Front half of a small camera housing that tilts from level to 90° down under a drone's nose. Datum: the tilt axis; x to the motor's side, y up, z forward, split at z = 0.

It must:
- fit between cheeks whose faces are at x = ±13.35;
- hold a gear motor 6 mm across and 18.5 long on the axis, its 2 mm shaft leaving toward +x;
- hold a camera module with an 8 mm barrel, a holder 9 mm square and 4.8 deep, and behind that a board 10.4 mm square and 0.8 thick; lens at x = 3.8, y = -2.9; horizon level;
- take a 1 mm faceplate from x = -9.3 to 10.6 and y = -8.4 to 2.6;
- turn, with the rear half, in a 5.2 mm bore through the other cheek's wall, x = -13.35 to -14.55, and pass eight 0.4 mm leads there;
- stop at both ends of the tilt against the roof and floor of the hollow behind that wall, at y = ±3.6, with 12 mN m.

One per drone, 60,000 a year.

The motor lies on the axis and reaches 3 mm forward, so the camera module has to stand in front of it. With the holder's shoulder at z = 9.3, the module's back is at 3.7 and clears the motor by 0.7 mm. The front face follows at z = 12.

I mould it in ABS with 1.1 mm walls, drawn forward. With a hollow that ended at z = 9.3 throughout, a 1.7 mm cradle at the shaft end and plain bosses, three places would be too thick for that and sink: the front wall beside the faceplate's recess, at 2.7 mm (2.2 behind the label recess), the side wall together with that cradle, at 2.8, and the two screw bosses, solid and 3.3 across from the end of their holes at z = 4.5 to the front. So the hollow runs on to z = 10.4 beside the faceplate's recess, which leaves 1.6 mm there and 1.1 behind the label. Round the recess it slopes at 45° and stays 1.1 mm clear; an upright step would need steel only 0.3 mm thin at the recess's lower corners. The rim round the recess is still up to 2 mm thick, and may sink faintly. The cradle at the shaft end is 0.6 mm, which makes the side wall 1.7. Each boss is also cored from the front, 1.2 mm across and down to z = 5.6, so that its wall is 1.1. The faceplate covers one of these holes and a label the other; I ask the lead engineer to put that label on the parts list, 0.25 mm thick and 0.3 mm smaller than its recess all round. At 25.6 mm wide it clears each cheek by 0.55. Two ribs cradle the motor. Two more flank the square holder and keep the horizon level. The faceplate is bonded in a recess that leaves it 0.6 mm below the face, out of the way of scratches.

On the -x side is half of a 5 mm trunnion with a 3 mm bore for the leads. Behind the cheek's wall it has a 7 mm collar, which holds it in. One quarter of the collar is square: its top meets the hollow's roof at level, and its front meets the floor at 90°. The load there is only 12/3.5 = 3.4 N. Two screw bosses stand past the split and locate the rear half.

The model, in build123d:

```python
"""Camera front."""

import math
from build123d import *

WALL = 1.1
DRAFT = 1
RIB_DRAFT = 0.6
GAP = 0.1
GLUE = 0.08  # play on the diameter of a bonded seat
BIG, SMALL = 1.7, 1.4  # thread-forming screws
PILOT = {BIG: 1.35, SMALL: 1.1}
CLEAR = {BIG: 1.9, SMALL: 1.6}
HEAD_ROOM = {BIG: 3.7, SMALL: 3.1}
BOSS = {BIG: 3.8, SMALL: 3.2}
CAMERA_HALF, CAMERA_HIGH, CAMERA_FRONT, CAMERA_BACK, CAMERA_ROUND = 12.8, 10.6, 12, 9.2, 11.2
LENS_AT, FACE_DEPTH = (3.8, -2.9), 1.6
FACE_LINE = [(10.6, 2.6, 1), (-6, 2.6, 1), (-9.3, -4.1, 1), (-6.2, -8.4, 1), (10.6, -8.4, 1)]
LABEL_LINE = [(11, 9.1, 0.8), (-5.2, 9.1, 0.8), (-6.8, 4.7, 0.8), (11, 4.7, 0.8)]
CAMERA_SCREWS = [(6.5, 6), (-4.2, -5.6)]
CHEEK_IN = 13.35
TRUNNION = 5
COLLAR, CHEEK_WALL = 7, 1.2
LENS_BARREL, LENS_HOLDER = 8, 9
GEAR_MOTOR = 6
GEAR_SHAFT = 2
TILT_MOTOR_LENGTH = 18.5


def plate(points):
    """A flat face through (x, y) or (x, y, corner radius)."""
    corners = []
    for before, here, after in zip([points[-1], *points], points, [*points[1:], points[0]]):
        p, radius = Vector(*here[:2]), here[2] if len(here) > 2 else 0
        a, b = (Vector(*before[:2]) - p).normalized(), (Vector(*after[:2]) - p).normalized()
        half = math.radians(a.get_angle(b)) / 2
        corners.append([p + a * (radius / math.tan(half)), p + (a + b).normalized() * (radius / math.sin(half) - radius), p + b * (radius / math.tan(half))] if radius else [p])
    edges = []
    for corner, following in zip(corners, [*corners[1:], corners[0]]):
        edges += [Edge.make_three_point_arc(*corner)] if len(corner) > 1 else []
        edges += [Edge.make_line(corner[-1], following[0])] if (corner[-1] - following[0]).length > 1e-6 else []
    return facing_up(Wire(edges))


def facing_up(wire):
    face = Face(wire)
    return face if face.normal_at().Z > 0 else Face(Wire([edge.reversed(True) for edge in wire.order_edges()[::-1]]))


def oblong(x0, x1, y0, y1, radius=0.0):
    return plate([(x0, y0, radius), (x1, y0, radius), (x1, y1, radius), (x0, y1, radius)])


def straight(face, z0, z1):
    return Solid.extrude(face.moved(Pos(0, 0, z0)), (0, 0, z1 - z0))


def tapered(face, z0, z1, draft=DRAFT):
    """The face at z0, narrowing toward z1."""
    solid = Solid.extrude_taper(face, (0, 0, abs(z1 - z0)), draft)
    return (solid if z1 > z0 else solid.mirror(Plane.XY)).moved(Pos(0, 0, z0))


def block(x0, x1, y0, y1, z0, z1):
    return straight(oblong(x0, x1, y0, y1), z0, z1)


def rib(x0, x1, y0, y1, root, tip):
    return tapered(oblong(x0, x1, y0, y1), root, tip, RIB_DRAFT)


def rod(x, y, z0, z1, d):
    return Solid.make_cylinder(d / 2, abs(z1 - z0), Plane((x, y, min(z0, z1))))


def cone(x, y, z0, z1, d0, d1):
    return Solid.make_cone(d0 / 2, d1 / 2, abs(z1 - z0), Plane((x, y, z0), z_dir=(0, 0, z1 - z0)))


def post(x, y, root, tip, d):
    """A drafted boss or core pin, d across at its tip."""
    return cone(x, y, root, tip, d + 2 * abs(tip - root) * math.tan(math.radians(RIB_DRAFT)), d)


def pilot(x, y, mouth, end, size):
    """The hole for a thread-forming screw, with its lead-in."""
    return post(x, y, mouth, end, PILOT[size] - 0.05).fuse(cone(x, y, mouth, mouth + math.copysign(0.35, end - mouth), PILOT[size] + 0.5, PILOT[size] - 0.1))


def counterbore(x, y, mouth, seat, end, size):
    return post(x, y, mouth, seat, HEAD_ROOM[size]).fuse(post(x, y, end, seat, CLEAR[size] - 0.1))


def shaft_along_x(x0, x1, d, y=0.0):
    return Solid.make_cylinder(d / 2, abs(x1 - x0), Plane((min(x0, x1), y, 0), z_dir=(1, 0, 0)))


def camera_body(way, wall=0.0):
    """The front (1) or back (-1) half of the housing."""
    x, y, r = CAMERA_HALF - wall, CAMERA_HIGH - wall, max(1.6 - wall, 0.6)
    section = plate([(x, y, r), (-x, y, r), (-x, -4.2 + 0.35 * wall, r), (-7.8 + 0.5 * wall, -y, r), (x, -y, r)])
    if way > 0:
        return tapered(section, 0, CAMERA_FRONT - FACE_DEPTH * (wall > 0))
    return tapered(section, 0, wall - CAMERA_BACK) & shaft_along_x(-20, 20, 2 * (CAMERA_ROUND - wall))


def collar_half(way):
    """Lies behind the wall of the cheek on the -x side. One quarter is square: it meets the roof of the hollow there when the camera is level, and its floor when it looks down."""
    r, outer, inner = COLLAR / 2, -CHEEK_IN - CHEEK_WALL - 1.2, -CHEEK_IN - CHEEK_WALL - 0.1
    disc = shaft_along_x(-20, -10, COLLAR).fuse(block(-20, -10, 0, r + 0.02, 0, r)) if way > 0 else shaft_along_x(-20, -10, COLLAR)
    return disc & rib(outer, inner, -r - 1, r + 0.03, 0, way * (r + 1))


def camera_half(way):
    """With the cradles for the tilt motor, its half of the trunnion and the bosses for two screws."""
    far, end = way * CAMERA_FRONT, CAMERA_HALF - WALL
    with BuildPart() as room:
        add(camera_body(way, WALL))
        add([rib(-4, -2.6, -5.2, 4.2, far, 0), rib(end - 0.6, end + 1, -4.2, 4.2, far, 0)], mode=Mode.SUBTRACT)
        add([post(x, y, far, 0, BOSS[SMALL] if way > 0 else 5.2) for x, y in CAMERA_SCREWS], mode=Mode.SUBTRACT)
        if way > 0:  # two ribs flank the camera module's square holder, and keep the horizon level
            seat, gap = CAMERA_FRONT - FACE_DEPTH - WALL, LENS_HOLDER / 2 + GLUE / 2
            add(tapered(face_outline(WALL + 0.7), seat + WALL + 0.1, seat, 45), mode=Mode.SUBTRACT)  # the wall behind the faceplate's recess; the hollow slopes round it
            add([Pos(*LENS_AT) * rib(x0, x1, -3.5, 3.5, seat + 0.2, seat - 2.5) for x0, x1 in ((gap, gap + 1.2), (-gap - 1.2, -gap))], mode=Mode.SUBTRACT)
    with BuildPart() as half:
        add(camera_body(way))
        if way > 0:
            fillet(half.faces().sort_by(Axis.Z)[-1].edges(), 0.5)
        add([shaft_along_x(-CHEEK_IN - CHEEK_WALL - 0.5, -end, TRUNNION) & block(-20, 20, -9, 9, min(0, far), max(0, far)), collar_half(way)])
        add(room.part, mode=Mode.SUBTRACT)
        add([rod(x, y, 0, -0.7 - GAP * (way < 0), BOSS[SMALL] + GAP * (way < 0)) for x, y in CAMERA_SCREWS], mode=Mode.ADD if way > 0 else Mode.SUBTRACT)  # the bosses dowel the halves together
        add([shaft_along_x(end - TILT_MOTOR_LENGTH, end, GEAR_MOTOR + GLUE), shaft_along_x(end, 20, GEAR_SHAFT + 0.6), shaft_along_x(-20, -end + 0.5, 3)], mode=Mode.SUBTRACT)
        add([pilot(x, y, -0.7, 4.5, SMALL) if way > 0 else counterbore(x, y, far, -1.8, 0, SMALL) for x, y in CAMERA_SCREWS], mode=Mode.SUBTRACT)
    return half.part


def face_outline(grow=0.0):
    return facing_up(plate(FACE_LINE).outer_wire().offset_2d(grow)) if grow else plate(FACE_LINE)


with BuildPart() as front:
    add(camera_half(1))
    add([straight(face_outline(GAP), CAMERA_FRONT - FACE_DEPTH, CAMERA_FRONT - 0.6), tapered(face_outline(0.7), CAMERA_FRONT, CAMERA_FRONT - 0.6, 45)], mode=Mode.SUBTRACT)
    add([tapered(plate(LABEL_LINE), CAMERA_FRONT, CAMERA_FRONT - 0.5, 20), rod(*LENS_AT, 5, CAMERA_FRONT, LENS_BARREL + GLUE)], mode=Mode.SUBTRACT)
    seat = CAMERA_FRONT - FACE_DEPTH - WALL
    add(cone(*LENS_AT, seat, seat + 0.3, LENS_BARREL + 0.7, LENS_BARREL + GLUE), mode=Mode.SUBTRACT)
    add([post(x, y, CAMERA_FRONT, 5.6, 1.2) for x, y in CAMERA_SCREWS], mode=Mode.SUBTRACT)  # core the screw bosses, under label and faceplate

result = front.part
```
